The front and the rear of a toy robot's body are each closed by one of these, through which a child should see the gears. The body's two side plates end flush, 42 mm apart outside; with heights from the floor and widths from the middle, they reach from 30.7 to 75.5 mm, and each plate has two tabs, 2 mm thick and 5 mm high, centred 18 mm out at heights 36.5 and 69 and standing 3.1 mm proud. The outside must offer 4 mm holes for push-in pins at heights 46 and 51.5, 15.5 mm out on both sides, and one in the middle at 51.5; a deck lies at height 65, and above it 16 mm of width must stay open for leads and neck. Where the front cover stands, a gear of the chassis rises from below to 30.8 mm, within 2 mm of the middle. It goes on and off by hand, and 400,000 are needed a year.

The four tabs can do the fastening. Each enters a window of 2.2 by 5.1 mm with two small crush ribs on its height, so the cover presses on straight and pulls off again without clips that could break.

To show the gears it is moulded in the clear grade of ABS, in a polished tool. The shape is a shallow tray, 40.6 mm wide, 45.5 high and 3 deep, with a wall of 1.3 mm; the rim stiffens the thin face. At the holes the face is backed up to the full depth and 0.5 mm beyond, which gives a pin 3.5 mm to grip in rather than 1.3.

The upper notch is 16 mm wide at the deck and 22 at its mouth. A smaller notch cuts the lower edge and clears the chassis gear. Everything draws in one direction, so the tool is parted at the rim and has no slides. Between the backing of each outer pair of holes and the side wall, a slit only 0.2 mm wide and 1.7 deep would be left, and the blade of steel that formed it would soon break. So both slits are filled, up to the rim and no further, since the side plates' inner faces are 19 mm from the middle. The filling ends where the backing's round ends have drawn back 1.3 mm from the wall, which is room enough for sturdy steel.

The model, in CadQuery:

```python
"""Cover. A clear tray with the kit's holes. y is the height over the floor, z = 0 the rim, +z outward."""

import cadquery as cq

ROW = 5.5
HOLE = 4
LEAD_IN = 0.3
DRAFT = 1
GRIP, SLIP = 0.2, 0.1  # a push fit grips by crush ribs, which still spring when flattened, and is free between them; both on the diameter
RIB_R, RIB_RAMP = 0.3, 0.4
TORSO_Y = 21
PLATE_T = 2
PLATE_IN = TORSO_Y - PLATE_T
TORSO_TOP = 75.5
FORK_Z, DECK_Z = 36.5, 65
TAB_Z, TAB_W, TAB_H = (FORK_Z, 69), 2, 5
COVER_Y, COVER_D, COVER_WALL, COVER_BOTTOM = 20.3, 3, 1.3, 30
COVER_HOLE_Y, COVER_HOLE_Z, COVER_BOSS = 15.5, (46, 46 + ROW), 0.5
TOP_NOTCH, BOTTOM_NOTCH = (11, 8), (5, 3.8, 35)  # half widths at mouth and floor; the floor's height
SIDES = (-1, 1)


def symmetric(*half):
    """An outline that is given by its right half, from the bottom up."""
    return cq.Workplane("XY").polyline([*half, *[(-x, y) for x, y in reversed(half)]]).close()


def turned(*points):
    """A solid of revolution about z from (radius, z) points."""
    return cq.Workplane("XZ").polyline(points).close().revolve(360, (0, 0), (0, 1))


def bore(diameter, bottom, top):
    """The room of a hole with a lead-in at each end."""
    r = diameter / 2
    return turned((0, bottom), (r + LEAD_IN, bottom), (r, bottom + LEAD_IN), (r, top - LEAD_IN), (r + LEAD_IN, top), (0, top))


def pips(width, count, length):
    """Round crush ribs along z, centred on z = 0, for the wall of a hole that takes something of this width."""
    pip = turned((0, -length / 2 - 2 * RIB_RAMP), (RIB_R, -length / 2), (RIB_R, length / 2), (0, length / 2 + 2 * RIB_RAMP)).val()
    return cq.Workplane("XY").polarArray((width - GRIP) / 2 + RIB_R, 90, 360, count).eachpoint(lambda loc: pip.moved(loc))


def shape(inset):
    y = COVER_Y - inset
    return symmetric((BOTTOM_NOTCH[1] + inset, BOTTOM_NOTCH[2] + inset), (BOTTOM_NOTCH[0] + inset, COVER_BOTTOM + inset), (y - 0.8, COVER_BOTTOM + inset), (y, COVER_BOTTOM + inset + 0.8),
                     (y, TORSO_TOP - inset - 0.8), (y - 0.8, TORSO_TOP - inset), (TOP_NOTCH[0] + inset, TORSO_TOP - inset), (TOP_NOTCH[1] + inset, DECK_Z - inset))


windows = [(side * (PLATE_IN - TAB_W / 2), z) for side in SIDES for z in TAB_Z]
pairs = [(side * COVER_HOLE_Y, z) for side in SIDES for z in COVER_HOLE_Z]

cover = shape(0).extrude(COVER_D, taper=DRAFT).faces(">Z").edges().chamfer(0.5)
cover = cover.cut(shape(COVER_WALL).extrude(COVER_D - COVER_WALL))

frames = cq.Workplane("XY").pushPoints(windows).rect(TAB_W + 2.4, TAB_H + 2.4).extrude(COVER_D - 1)
# fills the slit between the outer holes' backing and the side wall, too thin for the mould's steel; not beyond the rim, where the side plates stand
fillers = (
    cq.Workplane("XY")
    .pushPoints([(side * (COVER_Y - COVER_WALL - 1), sum(COVER_HOLE_Z) / 2) for side in SIDES])
    .rect(3, ROW + HOLE + 1)
    .extrude(COVER_D - 1)
)
cover = cover.union(frames).union(fillers)

slot_bosses = (
    cq.Workplane("XY", origin=(0, 0, -COVER_BOSS))
    .pushPoints([(side * COVER_HOLE_Y, sum(COVER_HOLE_Z) / 2) for side in SIDES])
    .slot2D(ROW + HOLE + 2.6, HOLE + 2.6, 90)
    .extrude(COVER_D)
)
round_boss = cq.Workplane("XY", origin=(0, COVER_HOLE_Z[1], -COVER_BOSS)).circle(HOLE / 2 + 1.6).extrude(COVER_D)
cover = cover.union(slot_bosses).union(round_boss)

window = (
    cq.Workplane("XY")
    .box(TAB_W + GRIP, TAB_H + SLIP, COVER_D, centered=(True, True, False))
    .cut(pips(TAB_H, 2, 1.6))
    .val()
)
cover = cover.cut(cq.Workplane("XY").pushPoints(windows).eachpoint(lambda loc: window.moved(loc)))

hole = bore(HOLE, -COVER_BOSS, COVER_D).val()
cover = cover.cut(cq.Workplane("XY").pushPoints([*pairs, (0, COVER_HOLE_Z[1])]).eachpoint(lambda loc: hole.moved(loc)))

result = cover
```
